A delivery robot's plywood deck overhangs the narrow metal spine that carries it. This part supports one corner of the deck from the spine's side wall.

Datum: x outward from the wall's outer face, y inward from the end of spine and deck, z down from the deck's underside.

- Two M4 screws enter the wall at y 28, z 14 and z 30; their nuts are inside the spine.
- The spine's top lip, 2 mm thick, lies under the deck out to x 22. The deck is screwed to it at x 12, y 70.
- This hand serves a front and a rear corner. At the rear one, the suspension's mounts stand below, against the wall and beside it; their tops are at z 39.
- One countersunk M5 screw comes down through the deck at x 87, y 28, and needs a thread.
- Two screw heads, 7.6 mm across, stand under the deck at x 123, y 16.4 and x 116, y 9.
- Load: 160 N down at the deck screw, from 100 N of cargo over this corner and a 60 N push to shut the lid.
- Wet, gritty pavements.
- 100 a year of this hand.

The load hangs 87 mm out from the wall, so the part is a cantilever that should be deep at the wall and shallow at its tip. A gusset of 2 mm 5052 does that with one laser cut and two bends, and no weld. Powder coat keeps off the wet.

The web tapers from 37 mm below the deck, 2 mm clear of the suspension's mounts, to 10 mm. Its weakest section, where the top flange begins, is 27 mm deep: 160 N × 61 mm over 250 mm³ gives about 40 MPa, far below yield.

The flange on the wall couldn't carry the load alone. 160 N × 87 mm would pull the upper M4 screw with about 550 N; with 8 mm from the web to the edge of the screw's head, that bends the 2 mm flange at about 400 MPa, twice its yield. But the deck is screwed to the top flange and to the spine's lip, and ties the gusset's top with 160 N × 87 mm / 37 mm, about 380 N, while its foot presses on the wall. So the corner mustn't be loaded before its deck screw is tight.

One 22 mm flange lies on the wall and takes both M4 screws in 4.5 mm holes. The other lies under the deck, with a 6.4 mm hole for an M5 clinch nut. It starts at x 26, 4 mm past the spine's lip, and the web's top edge is dropped to 5 mm below the deck to pass under that lip. The tip ends at x 114, 5 mm short of the outer screw head. The web stands at y 15, just behind the other.

CAD program (FreeCAD, mm):

```python
"""Bearer. Gusset under a corner of the deck. Origin: its outer face, which is the brief's y 15, on the robot's middle under the deck, 78 mm inside the wall's outer face; z is up, and the flanges point to +y."""

import math

import FreeCAD as App
import Part
from FreeCAD import Vector

SHEET = 2
BEND = 2 * SHEET
CLEAR = {3: 3.4, 4: 4.5, 5: 5.5, 6: 6.4, 8: 8.5}
CLINCH = {3: (4.2, 6.3, 1.5), 4: (5.4, 7.9, 2), 5: (6.4, 8.7, 2)}  # hole, body, height
SPINE_W = 156
SPINE_H = 90
END_SCREW_IN, END_SCREW_Z = 28, (60, 76)  # from the spine's end and underside
BEARER_IN, BEARER_TIP, BEARER_ROOT, BEARER_END, BEARER_LEG = 15, 192, 37, 10, 22
BEARER_FLANGE_X, BEARER_SCREW_X = 104, 165
X, Y, Z = Vector(1, 0, 0), Vector(0, 1, 0), Vector(0, 0, 1)


def flange(at, out, up, leg):
    """Section of a right-angle bend and its leg. The sheet's outer face ends at a point, heading out; it folds up to an outside height."""
    def point(a, b):
        return at + out * a + up * b

    def bend(radius):
        middle = radius * math.sqrt(0.5)
        return Part.Arc(point(0, BEND - radius), point(middle, BEND - middle), point(radius, BEND)).toShape()

    edges = [
        bend(BEND),
        Part.LineSegment(point(BEND, BEND), point(BEND, leg)).toShape(),
        Part.LineSegment(point(BEND, leg), point(SHEET, leg)).toShape(),
        Part.LineSegment(point(SHEET, leg), point(SHEET, BEND)).toShape(),
        bend(SHEET),
        Part.LineSegment(point(0, SHEET), point(0, 0)).toShape(),
    ]
    return Part.Face(Part.Wire(edges))


root, shoulder, screw_y = SPINE_W / 2 + BEND, -BEND - 1, END_SCREW_IN - BEARER_IN
outline = [(root, -BEARER_ROOT), (root + BEND, -BEARER_ROOT), (BEARER_TIP, -BEARER_END), (BEARER_TIP, -BEND), (BEARER_FLANGE_X, -BEND), (BEARER_FLANGE_X, shoulder), (root, shoulder)]
web = Part.Face(Part.makePolygon([Vector(x, 0, z) for x, z in outline + outline[:1]])).extrude(Y * SHEET)
top = flange(Vector(BEARER_FLANGE_X, 0, -BEND), Z, Y, BEARER_LEG).extrude(X * (BEARER_TIP - BEARER_FLANGE_X))
end = flange(Vector(root, 0, -BEARER_ROOT), Vector(-1, 0, 0), Y, BEARER_LEG).extrude(Z * (BEARER_ROOT + shoulder))
bearer = web.fuse([top, end]).removeSplitter()

holes = [Part.makeCylinder(CLINCH[5][0] / 2, 2 * BEND, Vector(BEARER_SCREW_X, screw_y, -BEND), Z)]
for z in END_SCREW_Z:
    holes.append(Part.makeCylinder(CLEAR[4] / 2, 2 * BEND, Vector(SPINE_W / 2 - SHEET, screw_y, z - SPINE_H), X))
bearer = bearer.cut(holes)

result = bearer
Part.show(result)
```
